Along each top edge of a vehicle's cabinet this member joins two 30 mm square steel posts whose facing sides are 1,184 mm apart, and holds the side wall and the roof. From the middle between the posts and the roof's underside, the wall's M6 studs come in at ±180 and ±540 mm, 25.5 below, with nuts of 14.2 mm flange put on from inside; an outside camera's screws, with 7.6 mm heads, lie at ±42, and its cable at 0 in a rubber sleeve for 20 mm holes, all 19.5 below; and the roof's M4 screws come down at ±160 and ±480. It carries about 75 N of wall and roof, and 200 N when a fitter leans on its middle; 300 are needed a year.

A long straight member with holes in three faces is a sawn tube. I take 30 × 50 × 1.5 mm in S235, as wide as the posts, so it welds flush between them.

The weakest place is the middle, where a 20 mm hole for the cable passes both side walls. There the modulus is about 2,600 mm³. Leaning and dead load together bend it with 70 N m, or 27 N/mm², so the thin wall is enough.

The studs pass 9 mm holes in the outer wall, which leaves 1.5 mm of play all round, and 20 mm holes in the inner wall let nut and socket through. Holes of 11 mm clear the camera's screw heads. On top, four 6 mm holes take M4 rivet nuts, as 1.5 mm is too thin to tap. All are drilled through templates after welding, so they match wall and roof.

CAD program (CadQuery, mm):

```python
"""Roof rail. The origin is the tube's centre, 25.5 below the roof's underside; X runs from post to post, +Y points out to the wall."""

import cadquery as cq

HEIGHT = 2000
SKIN = 1.5
EAVES = HEIGHT - SKIN
POD_SCREWS = (-42, 42)
POD_SCREW_Z = 1979
TUBE = 30
TUBE_H = 50
TUBE_WALL = 2
RAIL_WALL = 1.5
TUBE_R = 3
NUT_WAY = 20
POST_X = 607
RAIL_X = POST_X - TUBE / 2
DECKS = (347, 1132)  # heights of the cabinet's two decks, which place the lower rails
STUD_X = (-540, -180, 180, 540)
ROOF_SCREWS = (-480, -160, 160, 480)
RIVET_NUT = {4: (6, 6.9, 0.5, 10, 4.5), 6: (9, 9.9, 0.6, 13.9, 6.5)}  # hole, head, its height, length under it, thread
COVER_LIFT = RIVET_NUT[4][2]
RAIL_Z = (*[z + TUBE_H / 2 for z in DECKS], EAVES - COVER_LIFT - TUBE_H / 2)
CLEAR = {3: 3.4, 4: 4.5, 5: 5.5, 6: 6.6, 8: 9, 10: 11}


def box_tube(w, h, length, wall=TUBE_WALL, r=TUBE_R):
    """A rectangular tube along X, centred on the origin."""
    inside = cq.Workplane().box(length, w - 2 * wall, h - 2 * wall).edges("|X").fillet(max(r - wall, 0.5))
    return cq.Workplane().box(length, w, h).edges("|X").fillet(r).cut(inside)


def make_deck_rail():
    """The holes for the skin's studs are drilled in the welded frame, through the template in which the studs are bonded."""
    return (
        box_tube(TUBE, TUBE_H, 2 * RAIL_X, RAIL_WALL)
        .copyWorkplane(cq.Workplane("XZ", origin=(0, TUBE / 2, 0)))
        .pushPoints([(x, 0) for x in STUD_X])
        .circle(CLEAR[8] / 2)
        .cutBlind(2 * TUBE_WALL)
        .copyWorkplane(cq.Workplane("XZ", origin=(0, -TUBE / 2, 0)))
        .pushPoints([(x, 0) for x in STUD_X])
        .circle(NUT_WAY / 2)
        .cutBlind(-2 * TUBE_WALL)
    )


z = POD_SCREW_Z - RAIL_Z[2]
result = (
    make_deck_rail()
    .copyWorkplane(cq.Workplane("XZ", origin=(0, -TUBE / 2, z)))
    .pushPoints([(x, 0) for x in POD_SCREWS])
    .circle(CLEAR[10] / 2)  # clear of the heads of the camera's screws
    .cutBlind(-TUBE)
    .copyWorkplane(cq.Workplane("XZ", origin=(0, -TUBE / 2, z)))
    .circle(NUT_WAY / 2)
    .cutBlind(-TUBE)
    .copyWorkplane(cq.Workplane("XY", origin=(0, 0, TUBE_H / 2)))
    .pushPoints([(x, 0) for x in ROOF_SCREWS])
    .circle(RIVET_NUT[4][0] / 2)
    .cutBlind(-2 * TUBE_WALL)
)
```
